Background: a robot finds its charging dock by infrared. Two receivers inside the tail look backward, one on either side of the middle, and need a window.

Requirements
- Passes near infrared; looks dark from outside, so that the board doesn't show.
- Fills an arched opening, 52 mm wide, from 58 to 104 mm above the floor, in a wall 3 mm thick.
- The skin there is curved in plan, 190 mm behind the neck axis at height 75 and 184 at 105, and rounds under below 75. The window must be flush with it.
- The seam between the lower and upper shell crosses the opening at height 75. The window is fitted to the lower shell first; the upper one then comes down over it.
- Must not be pushed in or out by a bump against the dock or a shoe.
- 2,000 a year.

Smoked polycarbonate looks dark, passes near infrared and takes a shoe better than acrylic. The pane must follow a skin that curves both ways, so it is moulded, not cut from sheet.

A flange 3 mm wider than the opening all round, 1.65 thick, lies behind the wall and is bonded to the lower shell. An outward pull loads the flange against the wall; a push inward is held by the bond alone. The part that fills the opening has 0.2 to 0.3 mm of play a side within the wall and narrows outward by 0.8 degrees, so it enters from inside and leaves the mould.

Solid, the window would be almost 5 mm thick and would sink in the middle as it cools. It is hollowed from behind to a 2 mm pane with side walls of about the same thickness. The flange keeps inside the wall's inner face, so the upper shell can pass down over it.

The pane is flush but for an upright rib, 0.8 mm proud and about 2 wide, that runs down the middle, between the two receivers' views.

CAD program (FreeCAD, mm):

```python
"""Tail window. An upright rib runs down its middle, between the two receivers."""

import math
import FreeCAD as App
import Part
from FreeCAD import Vector

DRAFT = 1
WALL = 3
FLOOR_Z = 47
SEAM_Z = 75
SKIRT_ROUND = (24, 27)  # in plan, in height
BODY_ROWS = [(75, 160, 163, 190, 2.35), (105, 158.5, 160, 184, 2.35), (140, 156, 155, 174, 2.35), (180, 152, 147, 159, 2.3),
             (215, 147, 138, 143, 2.3), (252, 138, 127, 127, 2.3), (300, 120, 108, 108, 2.3), (330, 105, 93, 93, 2.25),
             (348, 94, 82, 82, 2.2), (363, 79, 70, 70, 2.1), (373, 66, 59, 59, 2), (382, 51, 47, 47, 2), (389, 34, 32, 32, 2), (393, 17, 16, 16, 2)]
TAIL_W, TAIL_LOW, TAIL_TOP, TAIL_RIB = 52, 58, 104, (2.4, 0.8)


def tan(degrees):
    return math.tan(math.radians(degrees))


def polar(radius, degrees):
    return radius * math.cos(math.radians(degrees)), radius * math.sin(math.radians(degrees))


def pad(at, w, h, r, length, draft):
    """An upright rounded rectangle, raised toward the front; with draft it grows."""
    wires = []
    for d, g in ((0, 0), (length, length * tan(draft))):
        a, b = w / 2 - r, h / 2 - r
        arcs = []
        for k, (x, z) in enumerate(((a, b), (-a, b), (-a, -b), (a, -b))):
            points = []
            for angle in (90 * k, 90 * k + 45, 90 * k + 90):
                u, v = polar(r + g, angle)
                points.append(at + Vector(x + u, -d, z + v))
            arcs.append(points)
        edges = []
        for k, points in enumerate(arcs):
            edges.append(Part.Arc(*points).toShape())
            edges.append(Part.LineSegment(points[2], arcs[(k + 1) % 4][0]).toShape())
        wires.append(Part.Wire(edges))
    return Part.makeLoft(wires, True, True)


def ring(points):
    """A closed smooth curve."""
    curve = Part.BSplineCurve()
    curve.interpolate(Points=points, PeriodicFlag=True, Parameters=[float(k) for k in range(len(points) + 1)])
    return Part.Wire([curve.toShape()])


def oval(half_width, below, above, full, count=32, start=90):
    """Points of a superellipse: 2 is an ellipse, more is fuller."""
    ways = [polar(1, 360 * k / count + start) for k in range(count)]
    sizes = [(abs(u) ** full + abs(v) ** full) ** (-1 / full) for u, v in ways]
    return [(half_width * s * u, (above if v > 0 else below) * s * v) for (u, v), s in zip(ways, sizes)]


def shifted(profile, by):
    """A profile moved square to itself, toward the left of its run."""
    out = []
    for k, (u, v) in enumerate(profile):
        way = Vector(0, 0, 0)
        first = max(k - 1, 0)
        for a, b in zip(profile[first:k + 1], profile[first + 1:k + 2]):
            step = Vector(b[0] - a[0], b[1] - a[1], 0)
            step.normalize()
            way = way + step
        way.normalize()
        out.append((u - by * way.y, v + by * way.x))
    return out


def trunk(out=0.0):
    """The pear-shaped body without its fairings, grown by out."""
    _, half, front, back, full = BODY_ROWS[0]
    skirt = [polar(1, a) for a in range(90, 0, -15)]
    rows = [(FLOOR_Z + SKIRT_ROUND[1] * (skirt[0][1] - s), *(v - SKIRT_ROUND[0] * (1 - c) for v in (half, front, back)), full) for c, s in skirt]
    rows += [BODY_ROWS[0], (SEAM_Z + 11, half - 0.45, front - 0.7, back - 1.4, full), *BODY_ROWS[1:]]
    sides = [shifted([(r[i], r[0]) for r in rows], -out) for i in (1, 2, 3)]
    wires = []
    for k, row in enumerate(rows):
        z, half, front, back = (sides[0][k][1], *(s[k][0] for s in sides)) if k else (FLOOR_Z - out, *row[1:4])
        wires.append(ring([Vector(x, y, z) for x, y in oval(half, front, back, row[4])]))
    return Part.makeLoft(wires, True, False)


def tail_arch(grow=0.0, draft=0.0):
    wires = []
    for y, g in ((172, grow), (272, grow - 100 * tan(draft))):
        half, spring, top = TAIL_W / 2 + g, SEAM_Z + 0.3, TAIL_TOP + g
        shoulder = 0.3 * spring + 0.7 * top
        arch = Part.BSplineCurve()
        arch.interpolate(Points=[Vector(-half, y, spring), Vector(-0.7 * half, y, shoulder), Vector(0, y, top),
                                 Vector(0.7 * half, y, shoulder), Vector(half, y, spring)],
                         InitialTangent=Vector(0.05, 0, 1), FinalTangent=Vector(0.05, 0, -1))
        foot = Part.makePolygon([Vector(half, y, spring), Vector(half - 1, y, TAIL_LOW - g),
                                 Vector(-half + 1, y, TAIL_LOW - g), Vector(-half, y, spring)])
        wires.append(Part.Wire([arch.toShape()] + foot.Edges))
    return Part.makeLoft(wires, True, True)


def window(outline):
    """A smoked pane, flush with the skin, with a flange that is bonded behind the wall."""
    pane = outline(-0.05, 0.8).common(trunk())
    flange = outline(3).common(trunk(-WALL - 0.05))
    body = pane.fuse(flange)
    body = body.cut(trunk(-WALL - 1.7))
    return body.cut(outline(-1.9, 0.8).common(trunk(-2)))


rib = pad(Vector(0, 195, (TAIL_LOW + TAIL_TOP) / 2), TAIL_RIB[0] - 0.4, TAIL_TOP - TAIL_LOW - 2, 0.8, 20, DRAFT)
rib = rib.common(trunk(TAIL_RIB[1])).cut(trunk(-1))

result = window(tail_arch).fuse(rib)
Part.show(result)
```
